- Level stiffener behind the upright blade plate of a shear's beam.
- Datum: the blade plate's rear face and the beam's middle.
- Guide plates at both ends: inner faces 1213 mm from the middle, 225 mm deep. They run on rollers 2486 mm apart.
- Ribs above and braces below, 20 mm thick and 420 mm deep, at 0, ±490 and ±980 mm. Between the ribs, sloping plates stand 400 mm back.
- Two gauge arms underneath, at ±750 mm, must hang parallel. Each has a tongue 89.94 mm wide on top, which starts 70 mm back, and four M12 screws 32 mm each side of its centre, 130 and 410 mm back.
- On its 210 mm stroke it passes fixed rollers that reach in to 1194 mm, 240 to 400 mm back.
- Load: up to 206 kN rearward on the blade, at worst at mid-length; the gauge, 300 kg.
- Neighbours are mild steel. 60 a year.

Pushed back at mid-length, the beam bends between its guides with 206 × 2.486 / 4 = 128 kNm. A shelf stiffens it in just that direction. At 440 mm deep and 40 mm thick it would see 128,000,000 / (40 × 440² / 6) = 99 MPa even without the blade plate's help.

It fills the width between the guide plates for the first 190 mm. From there the ends taper to 990 mm from the middle, the outer ribs' outer faces. Square corners would strike the fixed rollers on the way down.

The depth also takes the arms' rear screws. Each arm's tongue lies in a groove 90 mm wide and 4 mm deep, which holds it straight with 0.06 mm of play. The eight M12 threads go through the 36 mm left above the grooves.

The blank is S235, cut by plasma and welded in. Grooves and threads are machined on the stress-relieved beam, as welding would spoil their alignment. Grooves right up to the blade plate would take the cutter into the shelf's weld, so they stop 30 mm short of the plate. A 40 mm cutter leaves their front corners with a radius of 20 mm. They thus have their full width from 50 mm back, and the tongues start only 70 mm back.

The part in CadQuery (millimetres):

```python
"""Beam shelf."""

import cadquery as cq

SIDES = (-1, 1)  # left, right
BEAM_T = 80
LEDGE_Y = 520
LEDGE_T = 40
RIB_X = (-980, -490, 0, 490, 980)
RIB_T = 20
GUIDE_X, GUIDE_T = 1243, 60
WEAR_T = 15
ROLLER_D = 160
ROLLER_Y = 400
ARM_X = 750
TONGUE_W = 90
TONGUE_GROOVE = 4
GROOVE_START, GROOVE_R = 30, 20  # clear of the weld to the blade plate; the cutter's radius
ARM_SCREWS = [(x, y) for x in (-32, 32) for y in (210, 490)]

GUIDE_Y = ROLLER_Y - ROLLER_D / 2 - WEAR_T

half, depth = GUIDE_X - GUIDE_T / 2, LEDGE_Y - BEAM_T
end = [(half, 0), (half, GUIDE_Y - 35 - BEAM_T), (RIB_X[-1] + RIB_T / 2, depth)]

shelf = (
    cq.Workplane("XY")
    .polyline(end + [(-x, y) for x, y in end[::-1]])
    .close()
    .extrude(LEDGE_T)
)
grooves = (
    cq.Workplane("XY")
    .pushPoints([(side * ARM_X, (GROOVE_START + depth) / 2) for side in SIDES])
    .rect(TONGUE_W, depth - GROOVE_START)
    .extrude(TONGUE_GROOVE)
    .edges("|Z and <Y")
    .fillet(GROOVE_R)
)
screw_holes = (
    cq.Workplane("XY")
    .pushPoints([(side * ARM_X + x, y - BEAM_T) for side in SIDES for x, y in ARM_SCREWS])
    .circle(12 / 2)
    .extrude(LEDGE_T)
)

result = shelf.cut(grooves).cut(screw_holes)
```
